Cups stand on this part, above the drip bowl of a coffee machine. It lies loose and is lifted out for washing.

- The bowl's rim is a flat shelf from 81.2 to 84 mm diameter. Above the shelf a bright band surrounds it, 84 mm inside and widening upwards, and stands 3.5 mm high.
- At the back, a tab on the band covers the shelf. It reaches in to 35.7 mm from the centre, is 14.4 mm wide there and 22.8 mm at the band.
- A rib in the bowl, level with the shelf and 1.7 mm wide at its top, runs from 5 mm in front of the centre to the back.
- Load: a full cup, 10 N, anywhere.
- Drips must pass through and small cups must stand steady.
- There must be room for a fingertip to lift it.
- Hot coffee, milk, dishwashing; 200,000 a year.

Polypropylene stands hot coffee and dishwashing, and a flat plate with slots is the simplest moulding: no slides, no undercuts. The disc is 83.4 mm across, so it drops inside the band with 0.3 mm to spare and rests on the shelf. At 2.5 mm thick it stays 1 mm below the band's edge, which keeps cups from sliding off.

Eight slots 2.5 mm wide let drips through and leave bars 6 mm wide for small cups. The longest bar without the rib under it spans about 77 mm between the shelf's edges. If it took all 10 N alone at its middle, it would see 10 × 77/4 = 193 Nmm, or 31 MPa, which is about where polypropylene yields. But even a small cup's foot lies across several bars. With half the load on one bar it is 15 MPa, which polypropylene carries.

At the back a tapered notch clears the tab and goes 7 mm further in, which makes the finger gap. The strip between notch and last slot is only 1.45 mm wide. It is the weakest place, though the rib lies under its middle.

The model, in CadQuery:

```python
"""Cup grid."""

import cadquery as cq

WALL = 2.5
CUP_R = 44.5
GRID_R = CUP_R - 2.8
GRID_SLOTS = 8
GRID_PITCH = 8.5

r = GRID_R
notch = (
    cq.Workplane("XY")
    .polyline([(-8, r - 13), (8, r - 13), (14.5, r + 1), (-14.5, r + 1)])
    .close()
    .extrude(WALL)
)
grid = cq.Workplane("XY").circle(r).extrude(WALL).cut(notch)

for k in range(GRID_SLOTS):
    y = (k - GRID_SLOTS / 2) * GRID_PITCH + 0.5
    slot = (
        cq.Workplane("XY")
        .center(0, y)
        .slot2D(2 * ((r - 4) ** 2 - y**2) ** 0.5, 2.5)
        .extrude(WALL)
    )
    grid = grid.cut(slot)

result = grid
```
